The fork carriage of a reaching stacker hangs on two pivots, and this part holds one of them. The pivot's axis is the datum, x toward the load, z up.

A flanged bush, 35 bore, 39 outside and 24 long behind its flange, has to be pressed in. The carriage's lower bar is weldable steel plate with its back face at x = 50, from z = -30 to 75. The forks' lower hooks slide along behind the bar, between x = 38 and 50, and reach up to z = -18. They must pass freely. When lowered, the axis is 50 above the truck's deck.

At full reach with 1,000 kg the pin pushes the part with about 7 kN toward the bar and 6 kN up. The two pivots must line up within the bushes' play although the carriage is a weldment. 300 a year.

I weld a 30 mm S355 plate edge-on to the back of the bar. It covers the 24 mm bush with 6 to spare. The weld runs from z = -13 to 67, and over that height the upward 6 kN at 50 mm gives only 300 N m / 32,000 mm³ = 9 MPa. So the neighbours shape it more than the load does.

Round the bore the plate has a radius of 38, which leaves 18.5 mm of wall and stays 12 above the deck. Below, it is cut back toward the bar at z = -13, so the hooks pass 5 under it. The top edge slopes up to the bar for a long weld and stops 8 below the bar's upper edge, where the bead needs room.

The outline is laser-cut. The 39 mm bore is finished only after welding, with one boring bar in line through it and its partner, because welding would pull finished bores apart. A 1 mm lead-in on both faces starts the bush straight.

The model, in CadQuery:

```python
"""Fork lug. Cut back below, where the lower hooks slide past.

Drawn lying flat: y here is the brief's z, and z here runs along the pivot's axis, from one face of the plate.
"""

import math
import cadquery as cq

ARM_W = 80
ARM_T = 30
BUSH_D = 39
LEAD_IN = 1
FORK_POST_W = 100
BAR_X = FORK_POST_W / 2
BAR_FOOT = -30
BAR_H = 105
LIP_H = 13


def pivot_bore(d):
    """A bore through the plate's thickness, with a lead-in at both faces."""
    r = d / 2
    return lathed([(0, 0), (r + LEAD_IN, 0), (r, LEAD_IN), (r, ARM_T - LEAD_IN), (r + LEAD_IN, ARM_T), (0, ARM_T)])


def lathed(profile):
    return cq.Workplane("XZ").polyline(profile).close().revolve(360, (0, 0), (0, 1))


r, foot = ARM_W / 2 - 2, BAR_FOOT + LIP_H + 4
lug = (
    cq.Workplane("XY")
    .moveTo(math.sqrt(r ** 2 - foot ** 2), foot)
    .lineTo(BAR_X, foot)
    .lineTo(BAR_X, BAR_FOOT + BAR_H - 8)
    .lineTo(0, r)
    .threePointArc((-r, 0), (math.sqrt(r ** 2 - foot ** 2), foot))
    .close()
    .extrude(ARM_T)
    .cut(pivot_bore(BUSH_D))
)

result = lug
```
